- The seat for a miniature camera on a tilting head; 400 a year.
- Datum: the end of the clamp's foot nearest the housing; X runs outward under the camera.
- Clamp: foot 6 mm by 25 mm, on top of this part. Two M3 screws at x 3, y ±6.2.
- The housing wall is 2 mm behind the datum.
- Cameras are 20 to 60 mm wide, with a 1/4-20 thread in the middle of their base. Their near side stands 6.5 mm from the datum.
- Camera screw: 1/4-20, 7.9 mm under the head, with two washers 19 × 0.8. It should enter the camera by 4 to 4.5 mm.
- Tilts 360° about an axis 16 mm above its top. A fixed cover lies 32.5 mm from that axis.
- Design load: 80 N up or down at the farthest camera screw.
- Outdoors, often handled.

The camera widths put the screw between x 16.5 and 36.5. A 6.6 mm slot with that travel takes them all, and the camera slides to suit.

Thickness is settled by the screw: 7.9 less two washers and 2 mm of plate leaves 4.3 mm in the camera. Strength agrees. At the two clamp holes the plate is 23.2 mm wide net, and 80 N at 33.5 mm gives 175 MPa with the edges chamfered. Aluminium 7075-T6 yields near 500 MPa, a margin I want on a part that people grab.

The plate is 55 mm long, so it runs on under wide cameras, and 30 mm wide. Its edges then swing 23.2 mm from the tilt axis, well clear of the cover. The corners are rounded R3 for hands and leads. That alone isn't enough: left square as milled, the edges of both faces, slot included, can cut a hand or chafe a lead. So they all have a 0.3 mm chamfer. Only the two screw holes keep square edges, which the clamp and the screw heads cover.

It is a flat profile with a slot and two holes, milled, chamfered and then anodised all over.

CAD program (CadQuery, mm):

```python
"""Camera plate.

The brief's datum is at x = 1.5 here, and its X runs toward -X. The top is z = 2.
"""

import cadquery as cq

CLEAR = {1.6: 1.8, 2: 2.3, 2.5: 2.8, 3: 3.4}
CLAMP_X = 1.5
CLAMP_T = 6
PLATE_L, PLATE_W, PLATE_T, PLATE_R, PLATE_SCREW_Y = 55, 30, 2, 3, 6.2
SLOT_W, SLOT_X = 6.6, (-35, -15)  # for a 1/4-20 UNC screw under cameras 20 to 60 wide
EDGE_CHAMFER = 0.3  # for hands and leads
CLAMP_MID = CLAMP_X - CLAMP_T / 2

plate = (
    cq.Workplane("XY", origin=(CLAMP_X - PLATE_L / 2, 0, 0))
    .box(PLATE_L, PLATE_W, PLATE_T, centered=(True, True, False))
    .edges("|Z")
    .fillet(PLATE_R)
    .faces(">Z")
    .workplane(origin=(sum(SLOT_X) / 2, 0, PLATE_T))
    .slot2D(SLOT_X[1] - SLOT_X[0] + SLOT_W, SLOT_W)
    .cutThruAll()
    # Edges of both faces, before the screw holes, which stay square under the clamp and the screw heads
    .faces("|Z")
    .edges()
    .chamfer(EDGE_CHAMFER)
    .faces(">Z")
    .workplane(origin=(CLAMP_MID, 0, PLATE_T))
    .pushPoints([(0, -PLATE_SCREW_Y), (0, PLATE_SCREW_Y)])
    .hole(CLEAR[3])
)

result = plate
```
